Please design the pinion on the motor that turns a heavy robot about its vertical axis.

The motor's shaft is 35 mm in diameter and 63 mm long from its shoulder, with a key 10 mm wide that stands 3 mm proud, and an M12 thread in its end. Measured from that shoulder, the mating gear's teeth lie between 41 and 66 mm. That gear has 96 teeth of module 2.5 at 20°, and its axis is 150 mm from the shaft's. Motor and pinion are lowered together through a round way of 80 mm.

Peak torque is 87.5 N m in both directions, speed up to 3,100 rpm, in grease. It must come off the shaft when a motor is changed. 300 a year.

With 96 teeth on the other gear, 150 mm between axes gives 24 teeth here. That is enough to avoid undercut, and the 65 mm tips pass the 80 mm way.

The tooth force is 87.5 / 0.030 = 2.9 kN. Each tooth here works four times as often as one on the gear, so the steel is 16MnCr5, hobbed and case-hardened, with the bore ground to 35 mm.

The teeth run from 34 to 68 mm and overlap the gear's band at both ends. The hub behind them is 50 mm, less than the 53.75 mm root circle, so the hob runs out freely. The broached keyway is 3.3 mm deep and leaves 4.2 mm of hub over it.

At 68 mm the pinion is 5 mm longer than the shaft. A washer under the end screw therefore presses on the pinion, not on the shaft, and clamps it against the shoulder.

CAD program (CadQuery, mm):

```python
"""Pinion 1."""

import math
import cadquery as cq

EDGE = 0.5  # lead-in chamfer on turned pieces
SHAFT = 35
KEY = (10, 3)  # width, height over the shaft
GEARS_1 = (2.5, 24)  # module, teeth
BACKLASH = 0.06  # of the module, off each gear's tooth; the flanks are hobbed and hardened but not ground
HUB = 50
SHOULDER, LENGTH = 34, 68


def polar(r, angle):
    return r * math.cos(math.radians(angle)), r * math.sin(math.radians(angle))


def tips(module, teeth):
    return module * (teeth + 2)


def flank(module, teeth, count=5):
    """(radius, half the tooth's angle) along an involute flank of 20 degrees, from root to tip."""
    pitch = module * teeth / 2
    base, root, tip = pitch * math.cos(math.radians(20)), pitch - 1.25 * module, pitch + module

    def involute(a):
        return math.tan(a) - a

    half = (math.pi / 2 - BACKLASH) * module / (2 * pitch) + involute(math.radians(20))
    points = []
    for k in range(count):
        r = base + (tip - base) * (k / (count - 1)) ** 1.5
        points.append((r, math.degrees(half - involute(math.acos(min(base / r, 1))))))
    return [(root, points[0][1])] + points  # radial below the base circle


def gear_outline(module, teeth):
    points = flank(module, teeth)
    root, wide = points[0]
    tip = points[-1][0]
    outline = cq.Workplane("XY", origin=(0, 0, SHOULDER)).moveTo(*polar(root, -wide))
    for k in range(teeth):
        at = 360 / teeth * k
        rising = [polar(r, at - a) for r, a in points]
        falling = [polar(r, at + a) for r, a in reversed(points)]
        outline = (
            outline.lineTo(*rising[1])
            .spline(rising[2:], includeCurrent=True)
            .threePointArc(polar(tip, at), falling[0])
            .spline(falling[1:-1], includeCurrent=True)
            .lineTo(*falling[-1])
            .threePointArc(polar(root, at + 180 / teeth), polar(root, at + 360 / teeth - wide))
        )
    return outline.close()


module, teeth = GEARS_1
hub, tip, bore = HUB / 2, tips(module, teeth) / 2, SHAFT / 2

# turned body
pinion = (
    cq.Workplane("XZ")
    .polyline([
        (hub - EDGE, 0), (hub, EDGE), (hub, SHOULDER),
        (tip - EDGE, SHOULDER), (tip, SHOULDER + EDGE), (tip, LENGTH - EDGE), (tip - EDGE, LENGTH),
        (bore + EDGE, LENGTH), (bore, LENGTH - EDGE), (bore, EDGE), (bore + EDGE, 0),
    ])
    .close()
    .revolve(360, (0, 0, 0), (0, 1, 0))
)

# tooth gaps
gaps = (
    gear_outline(module, teeth)
    .moveTo(0, 0)
    .circle(tip + 2)
    .extrude(LENGTH - SHOULDER)
)
pinion = pinion.cut(gaps)

# the hub's keyway toward +x, DIN 6885
width, high = KEY
reach = bore + high + 0.3
keyway = cq.Workplane("XY").center(reach / 2, 0).rect(reach, width).extrude(LENGTH)

result = pinion.cut(keyway)
```
